A plastic track sprocket cannot hold a key, so a metal hub joins it to the drive shaft. Distances run outward from the end of the shaft bearing's inner ring, against which the hub is clamped.

- Bearing ring: bore 25, outside Ø34.
- Shaft: Ø24.98, ending at 49 mm. Its key is 8 wide and 45 long, and stands 3 mm proud.
- A Ø32 washer with an M8 screw in the shaft's end pulls the hub inward. It must bear on the hub and not on the shaft.
- Sprocket: its inner side has a dish, Ø174 and 22 deep, whose floor lies at 16 mm. From there it has a Ø45 bore, 35 deep, and narrows to Ø33 beyond.
- Six M8 screws on Ø75 come through the sprocket and stand 10 mm out of the dish's floor. They are tightened to 22 N m.
- Torque 130 N m in both directions; radial load 1.4 kN.
- Outdoors, mud. 300 a year.

At 130 N m the key pushes with 130 / 0.0125 = 10.4 kN. Over 3 × 45 mm that is 77 MPa, which C45 takes with room to spare. The hub is turned from bar, with bore, pilot and seat in one chucking so that the sprocket runs true; then it is tapped and broached.

It is 50 mm long, 1 mm more than the shaft reaches, so the end washer always presses on the hub. The Ø45 nose covers the bearing's ring. The Ø100 flange is 10 thick, which is all the thread the screws can reach, and its face at 16 mm seats the sprocket.

The outer boss is Ø44.9, a slide fit in the sprocket's bore, and leaves about 6 mm of steel over the keyway. It stops 1 mm short of the step in the sprocket, so the flange seats first. The part is zinc-plated, with the fitted faces masked.

The part in build123d (millimetres):

```python
"""Sprocket hub. Its nose at z = 0 bears on the flange bearing's inner ring."""

from build123d import *

FRAME_W = 360
PLATE_T = 6
PLATE_Y = FRAME_W / 2 + PLATE_T  # outer face of a side plate
TRACK_Y = 250
WHEEL_W = 80
LEAD_IN = 0.5
SPROCKET_BACK = -WHEEL_W / 2  # the sprocket's inner rim, from the track's middle
DISH_DEPTH = 22  # for the hub's flange
PILOT_D = 45
SPROCKET_SCREWS = 6
SPROCKET_PCD = 75
SPROCKET_THREAD = 8
INSERT_END = 30
OUTPUT_BORE = 25
HUB_D, HUB_T, HUB_L, HUB_NOSE_D, HUB_BOSS_D = 100, 10, 50, 45, PILOT_D - 0.1
HUB_Y = PLATE_Y + INSERT_END
WEB_Y = TRACK_Y + SPROCKET_BACK + DISH_DEPTH  # where the sprocket lies on the hub's flange
HUB_SEAT = WEB_Y - HUB_Y
KEY_W = 8
KEYWAY_TO = 15.8


def half_section(points):
    """The half section of a round piece from corners (radius, z) or (radius, z, fillet)."""
    with BuildSketch(Plane.XZ) as section:
        with BuildLine():
            Polyline(*[p[:2] for p in points], close=True)
        make_face()
        for r, z, size in (p for p in points if len(p) == 3):
            fillet(section.vertices().sort_by_distance((r, z, 0))[0], size)
    return section.sketch


bore, nose, boss, rim, back = OUTPUT_BORE / 2, HUB_NOSE_D / 2, HUB_BOSS_D / 2, HUB_D / 2, HUB_SEAT - HUB_T
with BuildPart() as hub:
    revolve(half_section([
        (bore + LEAD_IN, 0), (nose - LEAD_IN, 0), (nose, LEAD_IN), (nose, back),
        (rim - LEAD_IN, back), (rim, back + LEAD_IN), (rim, HUB_SEAT - LEAD_IN), (rim - LEAD_IN, HUB_SEAT), (boss, HUB_SEAT),
        (boss, HUB_L - 2 * LEAD_IN), (boss - 2 * LEAD_IN, HUB_L), (bore + LEAD_IN, HUB_L), (bore, HUB_L - LEAD_IN), (bore, LEAD_IN)]), Axis.Z)
    with BuildSketch():
        Rectangle(KEYWAY_TO, KEY_W, align=(Align.MIN, Align.CENTER))
    extrude(amount=HUB_L, mode=Mode.SUBTRACT)
    with PolarLocations(SPROCKET_PCD / 2, SPROCKET_SCREWS, start_angle=180 / SPROCKET_SCREWS):
        Hole(SPROCKET_THREAD / 2)

result = hub.part
```
